One side of a pasta machine's frame; it carries the roller bearings. 50,000 a year. Flour, damp hands; visible edge.

Side view, x,y in mm; outward is z, from the inner face.
- Stands on the base at y=21; M4 screws at x=-35 and 40, z=8.
- Noodles need x<-20, y=50–90 open.
- Bearing holes: 17 mm at 18.7,130.1 (160 N); 15 mm at 45,120.5 (230 N), -12.5,133.7, -47.9,130.6, -83.3,127.5; 12 mm at -28.5,132.3, -63.8,129.2, -99.2,126.1.
- Rod spigots, 5.98 mm: 66,129; 52,33; -116,127; -5.1,146.7; 8.8,102.8.
- Clamp arm, 10 mm: 21,43.5.
- Cover standoffs, 4.2 mm: -75.5,139.5; 3.5,41.5.
- Bars, 5 mm square: -9.4,120.4 at 30° and -29.2,118.6 at -20°; repeated twice at -35.4,-3.1.
- Tab slots, 3.15×1.25 mm (x,y,angle): 43,140.7,26°; 54.2,138.7,-64°; -16.1,147.9,33°; 9.9,149.9,-14°; -51.1,145.2,32°; -32.1,146.9,-22°; -86.5,142.1,32°; -67.4,143.8,-22°; -102.5,140,-8°; -110.2,113,-18°; 59.8,111.5,-5°; 55,55.9,-5°; 54.4,97.4,50°; 61.9,104.9,50°; -0.7,117.5,90°; -1.6,128,90°.

The bearing positions must agree with each other, so this is one pressed sheet with all its bearing holes pierced together. I use DC01 steel, 1.2 mm thick, polished and chromed for the visible edge. The highest bearing pressure is at the 15 mm hole with 230 N: over 15 × 1.21 mm, about 13 MPa.

The narrowest web between paired bearing holes is 16 - 7.5 - 6 = 2.5 mm, twice the thickness, which still pierces cleanly.

The open space for noodles makes the outline a C. A rim 6 mm deep, flanged outward with a 1.8 mm inside radius, stiffens it all round. Where the plate stands on the base, the rim widens to 12.5 mm. That gives the M4 screws, 8 mm from the inner face, a flat seat clear of the bend. The screw holes are 4.5 mm. Rod holes are 6.05 mm, so the 5.98 mm spigots locate the plate. Bar holes are 5.1 mm square, so the bars slide.

The part in CadQuery (millimetres):

```python
"""Crank plate. Its inner face lies at z = 0; outward is -z here, so the brief's z = 8 is z = -8."""

import math
import cadquery as cq


def polar(radius, angle, origin=(0, 0)):
    return origin[0] + radius * math.cos(math.radians(angle)), origin[1] + radius * math.sin(math.radians(angle))


def at(x, y, turn=0):
    return cq.Location((x, y, 0), (0, 0, 1), turn)


WIDTH = 144
INNER = WIDTH / 2 + 1  # inner faces of the plates
BASE_TOP = 21
PLATE_T, RIM, RIM_R = 1.21, 6, 1.8
CROWN = (-8, 160.5)
CORNERS = [((86.5, 150), 47), ((62.5, BASE_TOP), 6.5), ((-57.5, BASE_TOP), 6.5), ((-57.5, 40.5), 10.5),
           ((6.5, 45), 26), ((6.5, 94.5), 26), ((-127.5, 106.5), 20), ((-127.5, 145), 21)]  # (corner, radius), from the top rear
FOOT, FOOT_SPAN = 12.5, (-48, 53)  # the rim is wider where it stands on the base
BOLT_X, BOLT_Y, BOLT_HOLE = 81, (-35, 40), 4.5
CLAMP_AT, CLAMP_HOLE = (21, 43.5), 10.5  # takes the 10 mm arm of a table clamp
COVER_SCREWS = [(-75.5, 139.5), (3.5, 41.5)]
STANDOFF_D = 4.2
ROLLER_D = 25
DRIVE_AT, SHEET_TILT = (45, 120.5), -20
GAPS, THROW = (0.2, 0.55, 1.05, 1.7, 3, 5.1), 2.8  # dough opens the bearings by 0.2 more; the first four sheets fit the cutters
SPAN = ROLLER_D + GAPS[0] + THROW  # from the drive roller's axis to the knob's
KNOB_AT = polar(-SPAN, SHEET_TILT, DRIVE_AT)
BUSHES = {"Bush": 12, "Small bush": 9}
BUSH_WALL = 1.5
ECC_HOLE = 17
ARM_ANGLES = (145, 250)
ARM_HOLE_AT = 29
ROD_D = 8
ROD_HOLE = 6.05
TRAY_ROD = (66, 129)
TIE_RODS, INDEX_RODS = [TRAY_ROD, (52, 33), (-116, 127)], [polar(ARM_HOLE_AT, angle, KNOB_AT) for angle in ARM_ANGLES]
RODS = TIE_RODS + INDEX_RODS
CUTS = {"Fine": 2.4, "Medium": 4.5, "Wide": 8}
ROOT_D = 11
CENTRES = 16
FIRST_NIP, PAIR_PITCH, CUT_TILT = (-20.5, 133), 35.5, 5
COMB_ANGLE = 205
TOOTH_L = 9
COMB_WALL = 1.6
BAR = 5
BAR_HOLE = 5.1
BAR_AT = (ROOT_D / 2 + 1 - BAR / 2, TOOTH_L + COMB_WALL + BAR / 2)
TRAY_TILT = -5
HOOK_SLOT = ROD_D + 0.4
PANEL_T, PANEL_LIP, PANEL_BEND, PANEL_DROP = 0.76, 10, 1.5, 18  # the tray's heels lean on this panel
PANEL_START = (HOOK_SLOT / 2 - 0.05 - PANEL_LIP - PANEL_BEND - PANEL_T, -PANEL_DROP)
GUARD_T = 0.46
TAB_SLOT = (3.15, 1.25)
STRIPS = {
    "Rear guard": dict(t=GUARD_T, start=(38.5, 138.5), heading=26, legs=[12, 8], bends=[-90], radius=2, tabs=[(0, 5), (1, 4.5)]),
    "Middle guard": dict(t=GUARD_T, start=(-19, 146), heading=33, legs=[7.5, 7, 11.5], bends=[-33, -14], radius=11, tabs=[(0, 3.5), (2, 7)]),
    "Cutter guard": dict(t=GUARD_T, start=(-33, 13), heading=27, legs=[9, 9], bends=[-54], radius=11, tabs=[(0, 4), (1, 5)]),
    "Nose guard": dict(t=GUARD_T, start=(-99, 139.5), heading=172, legs=[8, 6], bends=[170], radius=13.5, tabs=[(0, 3.5), (1, 3)]),
    "Cross panel": dict(t=PANEL_T, start=PANEL_START, heading=0, legs=[PANEL_LIP, 52, PANEL_LIP], bends=[-90, -90], radius=PANEL_BEND, tabs=[(0, 3.5), (2, 6.5)]),
    "Scraper": dict(t=0.3, start=polar(ROLLER_D / 2 + 0.14, 255), heading=-30, legs=[20, 16], bends=[100], radius=1.3, tabs=[(1, 3), (1, 13.5)],
                    lean=(1, -1)),  # its roller lies inside the bend, and leans each tab on one side of its slot
}
SHEETER = at(*DRIVE_AT, SHEET_TILT)
PAIRS = [at(*polar(-k * PAIR_PITCH, CUT_TILT, FIRST_NIP), CUT_TILT) for k in range(len(CUTS))]
HOOK = at(*TRAY_ROD, TRAY_TILT)
REAR, FRONT, FLIP = at(CENTRES / 2, 0), at(-CENTRES / 2, 0), cq.Location((0, 0, 0), (0, 1, 0), 180)
COMBS = [[pair * side * REAR * at(0, 0, COMB_ANGLE) for side in (at(0, 0), FLIP)] for pair in PAIRS]
STRIP_PLACES = {"Rear guard": [at(0, 0)], "Middle guard": [at(0, 0)], "Cutter guard": PAIRS[:2], "Nose guard": [at(0, 0)], "Cross panel": [HOOK],
                "Scraper": [SHEETER, SHEETER * at(THROW - SPAN, 0) * FLIP]}


def xy(place):
    return place.toTuple()[0][:2]


DRIVE_CUTTERS, DRIVEN_CUTTERS = ([xy(pair * side) for pair in PAIRS] for side in (REAR, FRONT))
BEARINGS = {"Bush": [DRIVE_AT, *DRIVE_CUTTERS], "Small bush": DRIVEN_CUTTERS}


def tab_places(strip):
    """Places of the tabs along the legs of a folded strip."""
    legs = [at(*strip["start"], strip["heading"])]
    for angle, leg in zip(strip["bends"], strip["legs"]):
        radius = math.copysign(strip["radius"] + strip["t"] / 2, angle)
        turn = math.radians(angle)
        legs.append(legs[-1] * at(leg + radius * math.sin(turn), radius * (1 - math.cos(turn)), angle))
    return [legs[k] * at(along, 0) for k, along in strip["tabs"]]


def side_outline(inset=0):
    """The C-shaped side."""
    outline = cq.Workplane("XY").moveTo(*CORNERS[0][0]).threePointArc(CROWN, CORNERS[-1][0])
    for point, _ in CORNERS[-2::-1]:
        outline = outline.lineTo(*point)
    face = cq.Face.makeFromWires(outline.wire().val())
    for point, radius in CORNERS:
        corner = min(face.Vertices(), key=lambda v: math.hypot(v.X - point[0], v.Y - point[1]))
        face = face.fillet2D(radius, [corner])
    wire = face.outerWire()
    return wire.offset2D(-inset)[0] if inset else wire


def pan(outline, z0, z1, radius):
    """The outline as a slab, rounded at its lower face."""
    slab = cq.Workplane("XY").add(outline).toPending().extrude(z1 - z0)
    return slab.translate((0, 0, z0)).edges("<Z").fillet(radius)


def plate_holes():
    """Round holes (place, diameter) of the crank-side plate."""
    holes = [(KNOB_AT, ECC_HOLE), (CLAMP_AT, CLAMP_HOLE)]
    holes += [(point, BUSHES[name] + 2 * BUSH_WALL) for name in BUSHES for point in BEARINGS[name]]
    return holes + [(point, ROD_HOLE) for point in RODS] + [(point, STANDOFF_D) for point in COVER_SCREWS]


def plate_slots():
    """The corners of each slot: for the combs' bars, and for the strips' tabs."""
    slots = [(place * at(*BAR_AT), (BAR_HOLE, BAR_HOLE)) for pair in COMBS for place in pair]
    for name, strip in STRIPS.items():
        for tab, lean in zip(tab_places(strip), strip.get("lean", (0, 0))):
            slots += [(place * tab * at(0, lean * (TAB_SLOT[1] - strip["t"] - 0.02) / 2), TAB_SLOT) for place in STRIP_PLACES[name]]
    return [[xy(place * at(x * w / 2, y * h / 2)) for x, y in ((-1, -1), (1, -1), (1, 1), (-1, 1))] for place, (w, h) in slots]


outside = pan(side_outline(), 0, FOOT, RIM_R + PLATE_T)
inside = pan(side_outline(PLATE_T), PLATE_T, FOOT + 1, RIM_R)

# the rim is trimmed all round, but for the foot
foot = (
    cq.Workplane("XZ", origin=(0, BASE_TOP + 2 * PLATE_T, 0))
    .polyline([(FOOT_SPAN[0], RIM), (FOOT_SPAN[1], RIM), (FOOT_SPAN[1] - (FOOT - RIM), FOOT), (FOOT_SPAN[0] + (FOOT - RIM), FOOT)])
    .close()
    .extrude(4 * PLATE_T)
)
trim = (
    cq.Workplane("XY")
    .box(400, 400, FOOT, centered=(True, False, False))
    .translate((0, BASE_TOP - 2 * PLATE_T, RIM))
    .cut(foot)
)

openings = cq.Workplane("XY", origin=(0, 0, -2 * PLATE_T))
for point, diameter in plate_holes():
    openings = openings.moveTo(*point).circle(diameter / 2)
for slot in plate_slots():
    openings = openings.polyline(slot).close()
openings = openings.extrude(4 * PLATE_T)

bolts = (
    cq.Workplane("XZ", origin=(0, BASE_TOP + 2 * PLATE_T, BOLT_X - INNER))
    .pushPoints([(y, 0) for y in BOLT_Y])
    .circle(BOLT_HOLE / 2)
    .extrude(4 * PLATE_T)
)

result = outside.cut(inside).cut(trim).cut(openings).cut(bolts).mirror("XY")
```
